Hold a small upright air cylinder in front of a rail base, so that it can push a suction head down by 30 mm. Everything is measured from the cylinder's axis. The base's face lies 19 behind it and has two M3 threads, 11 to each side. The cylinder has an M10 x 1 nose, 10 long, with a lock nut 4 high that must fit under its shoulder, as its ports have to face the front. The head's hanger is a fork that slides past on both sides; its slot is 34 wide. The cylinder pushes with 100 N, about 12 million times a year, in a dry room. The yearly need is 120.

The mount has to stand inside a moving fork, so its width is what counts: 31 mm leaves 1.5 at each side. I make it a solid block of 6061, 10 thick and 29 from the base to its front. A bent sheet bracket would be lighter, but it would have to carry an M10 thread and would spring at every stroke.

The cylinder screws into a through thread. With the lock nut under its shoulder, 6 mm of the nose are left in the block, and it can be turned until the ports face forward and then locked.

Two long M3 screws pass through the full 29 mm, beside the thread, with more than 4 mm of wall between. The push of 100 N acts 19 mm from the base: 1.9 N m. Over half the block's thickness that is about 190 N a screw, well within an M3's preload, so the foot doesn't rock.

The model, in CadQuery:

```python
"""Cylinder mount. The origin lies on the cylinder's axis, halfway up the block; y is up, and z points from the base to the front."""

import cadquery as cq

SEAT_Z = 11
X_BLOCK_H = 24
SLIDER_Z = (SEAT_Z + X_BLOCK_H, 60)
CARRIAGE_T = 15
CARRIAGE_Z = SLIDER_Z[1] + CARRIAGE_T
BASE_T, HANGER_T = 15, 12
Z_BLOCK_H = 13
BASE_Z = CARRIAGE_Z + BASE_T
HANGER_Z = BASE_Z + Z_BLOCK_H
HEAD_Z = HANGER_Z + HANGER_T / 2
FORK_HALF = 17
MOUNT_T = 10
MOUNT_SCREW_X = 11
CLEAR = {3: 3.4, 4: 4.5, 5: 5.5, 6: 6.6}

MOUNT_Z = (BASE_Z - HEAD_Z, 10)

part = (
    cq.Workplane("XY", origin=(0, 0, MOUNT_Z[0]))
    .rect(2 * (FORK_HALF - 1.5), MOUNT_T)
    .pushPoints([(-MOUNT_SCREW_X, 0), (MOUNT_SCREW_X, 0)])
    .circle(CLEAR[3] / 2)
    .extrude(MOUNT_Z[1] - MOUNT_Z[0])
)
thread = cq.Workplane("XZ").circle(10 / 2).extrude(MOUNT_T, both=True)

result = part.cut(thread)
```
